A 30 mm quill hangs through the roof of a spray booth and travels 175 mm each way from its middle position, front to back. A cover must travel sideways with it at 700 mm/s and keep wet mist out of the slides above. It hangs between two carriage plates, whose edges lie 286 mm in front of that middle position and 270 mm behind. Each edge has M4 threads 45 and 100 mm to the right of the quill. Bellows 22 mm high and 550 mm wide join the cover's two sides, their lower edges 87 mm below the threads. Two strip brushes, 35 mm wide and 400 mm long, close round the quill. Fixed beams pass 2 mm beyond both carriage edges. Another beam lies on top of both carriage plates, from 114 mm to the right of the quill, with its underside 6 mm above the threads. Filtered air blown in above leaves by the roof's gaps and holds the mist back. Sixty a year.

The cover is a shallow tray of 1.2 mm stainless 304, laser cut and folded up on four sides. Thin sheet keeps the moving mass near 1.4 kg, and the steel stands the wet mist.

It is 556 mm long, exactly the space between the carriage plates, so it stays inside the 2 mm gap to the beams. The ends rise 92.5 mm to reach the M4 threads, and stop 0.5 mm below the beam on the plates. The long sides are 32 mm high, which stiffens the floor and gives the 22 mm bellows a flat face.

The slot is 34 mm wide, 2 mm clear of the quill on each side, and leaves it 5 mm at each end of its travel. The floor extends 40 mm to the left, enough for a brush, and 135 mm to the right, past the screws.

The part in build123d (millimetres):

```python
"""Trough. Hangs from the carriage plates (saddles) and closes the roof round the quill.

The origin is the middle of the floor's underside, 47.5 to the right of the quill and 8 in front of its middle position; z is up and y runs to the back.
"""

from build123d import *

UP = (0, 0, 1)
BACK = (0, 1, 0)
LOW = (Align.CENTER, Align.CENTER, Align.MIN)
CLEAR = {3: 3.4, 4: 4.5, 5: 5.5, 6: 6.6, 8: 9, 16: 17.5}
BOOTH_T = 1.2
BOOTH_R = 1.5
Y_TRAVEL = (-200, 150)
RAIL_15 = dict(w=15, h=15, screw=4, hole=4.5, head=7.5, sink=5.3, top=28, gap=4.3, block_w=34, block_l=61, steel_l=39, pitch=(26, 26), deep=5)
REBATE = 1
X_BEAM = 40
X_BEAM_YS = (-333, 267)
SADDLE_W = 44
SADDLE_T = 12
SADDLE_Z = X_BEAM - REBATE + RAIL_15["top"]
Y_BEAM_Z = SADDLE_Z + SADDLE_T
TROUGH_X, TROUGH_Z, TROUGH_SIDE, TROUGH_SLOT, TROUGH_SCREWS = (-40, 135), -14, 32, 34, (45, 100)
TROUGH_Y = (X_BEAM_YS[0] + SADDLE_W / 2, X_BEAM_YS[1] - SADDLE_W / 2)


def at(point, way=UP):
    return Plane(point, z_dir=way).location


def moved(points, by):
    return [(x + by[0], y + by[1]) for x, y in points]


def on_z(z, points):
    return [(x, y, z) for x, y in points]


def boss(points, way, d, length, mode=Mode.ADD):
    with Locations(*[at(p, way) for p in points]):
        Cylinder(d / 2, length, align=LOW, mode=mode)


def drill(points, way, d, depth):
    boss(points, way, d, depth, Mode.SUBTRACT)


def fold(plane, path, t, r, length):
    """Bent sheet: path runs along the middle of its thickness in the plane, and is drawn out half the length each way."""
    ways = [(Vector(b) - Vector(a)).normalized() for a, b in zip(path, path[1:])]
    sides = [Vector(-w.Y, w.X) for w in ways]
    mitres = [sides[0], *((a + b) / (1 + a.dot(b)) for a, b in zip(sides, sides[1:])), sides[-1]]
    left, right = ([Vector(p) + m * s * t / 2 for p, m in zip(path, mitres)] for s in (1, -1))
    with BuildSketch(plane) as section:
        Polygon(*left, *right[::-1], align=None)
        for k in range(1, len(path) - 1):
            inside, outside = (left[k], right[k]) if ways[k - 1].cross(ways[k]).Z > 0 else (right[k], left[k])
            fillet(section.vertices().sort_by_distance(inside)[0], r)
            fillet(section.vertices().sort_by_distance(outside)[0], r + t)
    extrude(section.sketch, amount=length / 2, both=True)


def pan(w, d, high, high_ends=None):
    """A tray of booth sheet on z = 0 with four sides folded up, open at the corners."""
    for plane, across, along, top in ((Plane.XZ, w, d, high), (Plane.YZ, d, w, high_ends or high)):
        half, mid = (across - BOOTH_T) / 2, BOOTH_T / 2
        fold(plane, [(-half, top), (-half, mid), (half, mid), (half, top)], BOOTH_T, BOOTH_R, along - 2 * (BOOTH_T + BOOTH_R))


TROUGH_MID = (sum(TROUGH_X) / 2, sum(TROUGH_Y) / 2)

local = lambda points: on_z(0, moved(points, (-TROUGH_MID[0], -TROUGH_MID[1])))
length = TROUGH_Y[1] - TROUGH_Y[0]
with BuildPart() as trough:
    pan(TROUGH_X[1] - TROUGH_X[0], length, TROUGH_SIDE, Y_BEAM_Z - TROUGH_Z - 0.5)
    with BuildSketch():
        with Locations(*local([(0, sum(Y_TRAVEL) / 2)])):
            SlotCenterToCenter(Y_TRAVEL[1] - Y_TRAVEL[0] + 6, TROUGH_SLOT, rotation=90)
    extrude(amount=BOOTH_T, mode=Mode.SUBTRACT)
    drill([(x - TROUGH_MID[0], -length / 2, SADDLE_Z + SADDLE_T / 2 - TROUGH_Z) for x in TROUGH_SCREWS], BACK, CLEAR[4], length)

result = trough.part
```
